This part joins a feeding boat's paddle wheel to its shaft. The wheel is a 1 mm disc, six blades and an end ring, all stainless sheet.

Measure outboard from the disc's outer face. The disc has a 33.2 mm bore. The blades' inner edges lie 17.5 mm from the axis, from 0 to 117 mm. The ring, with a 35.2 mm bore, fills 117 to 120 mm.

The shaft comes from inboard at 24.9 mm diameter, tapers from 58 mm on to 23.4 mm at its shoulder at 61 mm, and goes on at 20 mm to its end at 105 mm. There it has an M8 thread. A 6 x 6 x 25 mm key sits at 83 mm. The end bolt has a head 8 mm high on a 30 x 5 mm washer, and nothing may stand out past the ring.

Torque is 5.5 N m, 14 at stall; the wheel's weight and the water also load it sideways with 94 N. It runs in pond water. 400 a year.

Disc, blades and ring are sheet, so welding is the natural joint, and the hub is turned from 304 to match them.

Outside it is 35 mm, where the blades and ring sit, with a 33 mm seat at the inboard end. The disc rests against the step between the two. The hub is 125 mm long, and starts 5 mm inboard of the disc's outer face.

Inside, a 25 mm bore slides over the thick part of the shaft and a 20 mm bore over the thin part. Held at two places so far apart, the wheel can hardly rock under the side load. The end bolt pulls the hub against the shaft's shoulder.

A recess, 31 mm across and 14 mm deep, swallows the 13 mm of washer and bolt head.

At stall the key carries 14 / 0.010 = 1,400 N, or about 30 MPa on the keyway's side. Welding pulls the hub out of true, so both bores are reamed in line, and the keyway broached, afterwards.

CAD program (CadQuery, mm):

```python
"""Wheel hub. z points outboard from the hub's inboard end, which lies 5 mm inboard of the disc's outer face."""

import cadquery as cq

SHAFT_D = 20
SHAFT_STEP_D = 25
KEY_W = 6
KEY_TOP = 12.8
HUB_D = 35
HUB_L = 125
HUB_BACK = 5
HUB_RECESS_D = 31
HUB_RECESS_L = 14
HUB_STEP_L, HUB_SEAT_D, REAM_STOCK, REAM_SHORT = 66, 33, 0.5, 1.5
HUB_INSIDE = [(SHAFT_STEP_D / 2 + 0.8, 0), (SHAFT_STEP_D / 2, 0.8), (SHAFT_STEP_D / 2, HUB_STEP_L - REAM_SHORT),
              *[((SHAFT_STEP_D - REAM_STOCK) / 2, HUB_STEP_L - short) for short in (REAM_SHORT, 0)], (SHAFT_D / 2 + 0.5, HUB_STEP_L), (SHAFT_D / 2, HUB_STEP_L + 0.5),
              (SHAFT_D / 2, HUB_L - HUB_RECESS_L), (HUB_RECESS_D / 2, HUB_L - HUB_RECESS_L), (HUB_RECESS_D / 2, HUB_L - 0.5), (HUB_RECESS_D / 2 + 0.5, HUB_L)]
HUB_OUTSIDE = [(HUB_SEAT_D / 2 - 0.5, 0), (HUB_SEAT_D / 2, 0.5), (HUB_SEAT_D / 2, HUB_BACK), (HUB_D / 2, HUB_BACK), (HUB_D / 2, HUB_L)]

hub = (
    cq.Workplane("XZ")
    .polyline([*HUB_OUTSIDE, *HUB_INSIDE[::-1]])
    .close()
    .revolve(360, (0, 0, 0), (0, 1, 0))
)
keyway = (
    cq.Workplane("XY")
    .center(KEY_TOP / 2, 0)
    .rect(KEY_TOP, KEY_W)
    .extrude(HUB_L - HUB_RECESS_L)
)
hub = hub.cut(keyway)  # keyway to DIN 6885

result = hub
```
